- Hooks behind a tote and drags it off a shelf. Each robot has two, one on either arm; 400 a year.
- Datum: the axis it swings on.
- It sits on an 8 shaft with a flat, turned by a 1.5 N m gear motor, and must lock to it with an M5 set screw.
- Between the bushes it has 10.5 along the axis. The holder leaves a radius of 13 round the axis.
- It swings 90°. Parked, it hangs down beside the tote, whose side can come within 25 of the axis.
- In use it bears on an upright rib of the tote, 4 wide. As the tote shifts, the rib's middle lies 47 to 87 from the axis.
- Load along the axis: 112 N, 300 at peak. It rubs on the tote at each pull.

Length comes first: the farthest rib ends 89 from the axis, so the finger is 90 long. The load pushes it along its axis, across the thickness, so thickness counts most, and 10 fills the room between the bushes.

The weakest section lies through the shaft's bore, where 14 of the 22 width remains. With 300 N at 87 the bending moment is 26 N m, which gives 112 MPa. S235 bears that with a factor of two, and it wears better than aluminium against the tote.

The root's 22 leaves 7 of metal above the shaft for the set screw's thread, and parked it stays 14 from the tote. Toward the tip it narrows to 14, which saves weight for the small motor.

It is a flat piece, laser-cut from 10 plate, then drilled, tapped and reamed in a jig, and zinc-plated.

The model, in build123d:

```python
"""Finger. It turns about z and points to -y."""

import math
from build123d import *

FINGER_T = 10
FINGER_L = 90
BACK = (0, 1, 0)
UNDER = (Align.CENTER, Align.CENTER, Align.MAX)
CUT = Mode.SUBTRACT


def outline(corners):
    """A face through corners (x, y), or (x, y, radius) where one is rounded."""
    stops = []
    for before, here, after in zip(corners[-1:] + corners[:-1], corners, corners[1:] + corners[:1]):
        at = Vector(here[:2])
        if len(here) < 3 or not here[2]:
            stops.append([at])
            continue
        a, b = (Vector(before[:2]) - at).normalized(), (Vector(after[:2]) - at).normalized()
        half = math.acos(a.dot(b)) / 2
        leg = here[2] / math.tan(half)
        stops.append([at + a * leg, at + (a + b).normalized() * (here[2] / math.sin(half) - here[2]), at + b * leg])
    edges = []
    for here, after in zip(stops, stops[1:] + stops[:1]):
        if len(here) == 3:
            edges.append(Edge.make_three_point_arc(*here))
        if (after[0] - here[-1]).length > 1e-6:
            edges.append(Edge.make_line(here[-1], after[0]))
    face = Face(Wire(edges))
    return face if face.normal_at().Z > 0 else -face


def facing(way, points):
    """Places whose z axis points along way."""
    return [Plane(p, z_dir=way).location for p in points]


def holes(way, points, d, depth):
    """Holes that start at points, in a face that looks along way."""
    with Locations(*facing(way, points)):
        Cylinder(d / 2, depth, align=UNDER, mode=CUT)


def pierce(points, d):
    """Round holes in the open sketch."""
    with Locations(*points):
        Circle(d / 2, mode=CUT)


with BuildPart() as finger:
    with BuildSketch():
        add(outline([(11, 11, 11), (-11, 11, 11), (-11, -14, 30), (-7, -FINGER_L, 6), (7, -FINGER_L, 6), (11, -14, 30)]))
        pierce([(0, 0)], 8)
    extrude(amount=FINGER_T)
    holes(BACK, [(0, 11, FINGER_T / 2)], 5, 11)

result = finger.part
```
